- One of a pair under a studio camera that supports the front of a heavy zoom lens.
- Size across: 15 mm, the usual standard for camera rods.
- Datum: the rod's rear end.
- Rear block, fixed to the camera: 70 mm long, centred at 90 mm, bore 15.1 mm.
- Front block, which carries the lens: 20 mm long, centred at 365 mm, same bore. M5 set screws hold the rod in both.
- Behind the rear block a cable tie needs 30 mm of rod; in front of the other, clip-on accessories need at least 100 mm.
- Load: the lens weighs 1.7 kg, shared by two rods. It should sag by less than 0.5 mm.
- Every gram counts against a robot's payload.
- 200 a year, handled daily.

Weight and sag pull against each other here. A tube with a 3 mm wall keeps 87% of a solid rod's stiffness at 64% of its weight: 153 g instead of 239.

From the rear block's front face to the lens support are 240 mm. Half the lens, 8.3 N, bends the rod there by 8.3 x 240³ / (3 x 70,000 x 2,163) = 0.25 mm, half of what is allowed. The 3 mm wall also stands up to the set screws' points, which would dent a thin tube and jam it in its bore.

The length of 500 mm leaves 55 mm behind the rear block and 125 in front of the other. Drawn 6061 tube already has the right diameter and surface, so the rod is only sawn, deburred and anodised black.

The model, in build123d:

```python
"""Rod."""

from math import dist
from build123d import *

ROD_D = 15
ROD_WALL = 3
ROD_L = 500


def chamfered(corners):
    """The points of a half section whose corners are (r, z) or (r, z, chamfer)."""
    points = []
    for k, (r, z, *size) in enumerate(corners):
        for other in (corners[k - 1], corners[(k + 1) % len(corners)]) if size else ():
            share = size[0] / dist((r, z), other[:2])
            points.append((r + (other[0] - r) * share, z + (other[1] - z) * share))
        if not size:
            points.append((r, z))
    return points


def turned(corners):
    with BuildPart() as body:
        with BuildSketch(Plane.XZ):
            with BuildLine():
                Polyline(chamfered(corners), close=True)
            make_face()
        revolve(axis=Axis.Z)
    return body.part


bore = ROD_D - 2 * ROD_WALL
outside = ROD_D
z = 0
height = ROD_L

result = turned([(bore / 2, z), (outside / 2, z), (outside / 2, z + height), (bore / 2, z + height)])
```
